Between a drone's motor shaft and its pusher propeller sits this part, which also carries the spinner. Distances run aft from the fixed motor mount. The shaft is 5 mm across, ends at 13 mm and has a flat over its last 10 mm. The propeller hub is 8 mm thick with an 8.1 mm bore, and its front face belongs at 18 mm. The spinner is a thin shell 66 mm across outside; its rim lies at 6 mm and the inside of its nose at 50 mm, and two slots for the hub cut through the rim. It all turns at 9150 rpm with up to 0.7 N m, and 44 N of thrust presses toward the motor. The yearly number is 150.

Shaft, hub and spinner must share one axis at 9150 rpm, so one turned piece carries all three.

- **Shaft:** a reamed 5 mm bore takes 10 mm of it, and an M4 set screw bears on the flat. If the screw slips under thrust, the bore's end meets the shaft after about 1 mm, while 3 mm is free ahead of the mount.
- **Hub:** it sits on a 16 mm boss and is clamped by a nut on an M8 stud. At 6 mm mean radius and a friction of 0.2, 0.7 N m needs 580 N of clamping. The relief at the stud's root, 6.2 mm across, then sees 19 MPa.
- **Spinner:** the slots leave its rim in two halves, which would spread under some 3000 g. A lip 2.5 mm high and 1.25 mm thick holds them in. A pin on the stud's end reaches the nose and takes an M3 screw.

The thin lip and the threads are the reasons for 7075-T6.

The part in CadQuery (millimetres):

```python
"""Propeller adapter. z runs aft from its front face, which lies 3 mm aft of the motor mount."""

import cadquery as cq

MOTOR_SHAFT = 5
ADAPTER_PLATE = 3
ADAPTER_BOSS = 15
ADAPTER_STUD = 35
ADAPTER_BORE = 11
SET_SCREW_AT = 8.5
SPINNER = [(5, 44), (15, 38), (24, 27), (29.5, 14), (31.6, 4), (32, 0)]  # inside: radius, height over its rim
SPINNER_WALL = 1
LIP_H = 2.5
LIP_T = 1.25
LIP_LEAD = 0.4
LIP_HUB = 10


def turned(profile):
    """A piece revolved about z from its half section of (radius, z)."""
    return cq.Workplane("XZ").polyline(profile).close().revolve(360, (0, 0, 0), (0, 1, 0))


def blind_hole(d, depth, drill, drilled):
    """A hole down from z = 0, with the drill's point; a thread is drawn at its major diameter."""
    return turned([(0, 0), (d / 2, 0), (d / 2, -depth), (drill / 2, -depth), (drill / 2, -drilled), (0, -drilled - 0.3 * drill)])


ADAPTER_END = ADAPTER_PLATE + SPINNER[0][1]
LIP_BORE, LIP_TOP = SPINNER[-1][0] + SPINNER_WALL + 0.05, ADAPTER_PLATE + LIP_H
ADAPTER_R = LIP_BORE + LIP_T
ADAPTER_PROFILE = [(0, 0), (ADAPTER_R, 0), (ADAPTER_R, LIP_TOP), (8, LIP_TOP), (8, ADAPTER_BOSS), (3.1, ADAPTER_BOSS),
                   (3.1, ADAPTER_BOSS + 2), (4, ADAPTER_BOSS + 2), (4, ADAPTER_STUD - 1), (3, ADAPTER_STUD), (3, ADAPTER_END), (0, ADAPTER_END)]

lip_recess = turned([(LIP_HUB, ADAPTER_PLATE), (LIP_BORE, ADAPTER_PLATE), (LIP_BORE, LIP_TOP - LIP_LEAD), (LIP_BORE + LIP_LEAD, LIP_TOP), (LIP_HUB, LIP_TOP)])
shaft_bore = blind_hole(MOTOR_SHAFT, ADAPTER_BORE, MOTOR_SHAFT - 0.2, ADAPTER_BORE + 0.6).rotate((0, 0, 0), (1, 0, 0), 180)
end_hole = blind_hole(3, 8, 2.5, 10).translate((0, 0, ADAPTER_END))
set_screw = cq.Workplane("YZ", origin=(0, 0, SET_SCREW_AT)).circle(2).extrude(9)

adapter = (
    turned(ADAPTER_PROFILE)
    .cut(lip_recess)
    .cut(shaft_bore)
    .cut(end_hole)
    .cut(set_screw)
)

result = adapter
```
